The clamping knob under an exercise bike's saddle is hollow and open on top. Please close it, so that sweat and dirt stay out and the bolt's head is hidden.

Datum: the bolt's axis at the knob's top face. The knob's outline has corners at (-21.5, ±21.5), (14, ±21.5), (26, ±11.5) and (58, ±10.5), with soft roundings that start up to 20, 14, 7 and 10 mm before them. A round hole of 16 mm, 3 mm deep, is centred on the axis; below it the bore narrows slightly. The saddle's rails pass 5 mm above the top face.

Hands rub over it at every adjustment, but it carries no load. One per bike makes 3,000 a year.

With no load to carry, the cap is a plain ABS moulding, glued to the knob.

It repeats the knob's outline, so there is no step at the joint for a hand to catch on. It is 2.5 mm thick, which leaves half of the 5 mm under the saddle's rails free. The sides draw in only 0.1 mm over the first 1.3 mm, then the edge slopes in to 1 mm at the top, which takes the sharpness off for the fingers.

A ring below, 15.9 mm across and 3 mm deep, drops into the 16 mm hole. It centres the cap while the glue sets, and the wing-shaped outline shows which way round it goes. The ring is hollow, with a wall of about 1.6 mm, so that no thick lump sinks the visible face.

The part in FreeCAD (millimetres):

```python
"""Knob cap."""

import FreeCAD as App
import Part
from FreeCAD import Vector

Z = Vector(0, 0, 1)


def both(half):
    """The corners of a symmetric outline from those at +y."""
    return [*half, *((x, -y, *rest) for x, y, *rest in half[::-1] if y)]


def blended(points, sizes):
    """A closed wire along a polygon whose corners are rounded from so far before each."""
    corners = []
    for k, (p, size) in enumerate(zip(points, sizes)):
        ends = []
        for j in (k - 1, (k + 1) % len(points)):
            side = points[j] - p
            ends.append(p + side * min(size / side.Length, 0.98 * size / (size + sizes[j])))
        corners.append((ends[0], p, ends[1]))

    edges = []
    for corner, following in zip(corners, corners[1:] + corners[:1]):
        curve = Part.BezierCurve()
        curve.setPoles(list(corner))
        edges.append(curve.toShape())
        edges.append(Part.LineSegment(corner[2], following[0]).toShape())
    return Part.Wire(edges)


def shrunk(plan, inset, z):
    """The corners of a clockwise plan, moved in by inset, at height z."""
    flat = [Vector(c[0], c[1], 0) for c in plan]
    normals = [(p - flat[k - 1]).cross(Z).normalize() for k, p in enumerate(flat)]
    return [
        p + (a + b) * (inset / (1 + a.dot(b))) + Z * z
        for p, a, b in zip(flat, normals, normals[1:] + normals[:1])
    ]


def stack(plan, levels):
    """A ruled loft over one plan of corners (x, y, rounding), at levels (inset, z)."""
    sizes = [c[2] for c in plan]
    wires = [blended(shrunk(plan, *level), sizes) for level in levels]
    return Part.makeLoft(wires, True, True)


KNOB_PLAN = both([(-21.5, 21.5, 20), (14, 21.5, 14), (26, 11.5, 7), (58, 10.5, 10)])

collar = Part.makeCylinder(7.95, 3, Vector(0, 0, -3)).cut(
    Part.makeCone(6.4, 6.2, 3, Vector(0, 0, -3))
)

cap = stack(KNOB_PLAN, [(0, 0), (0.1, 1.3), (1, 2.5)]).fuse(collar)

result = cap
Part.show(result)
```
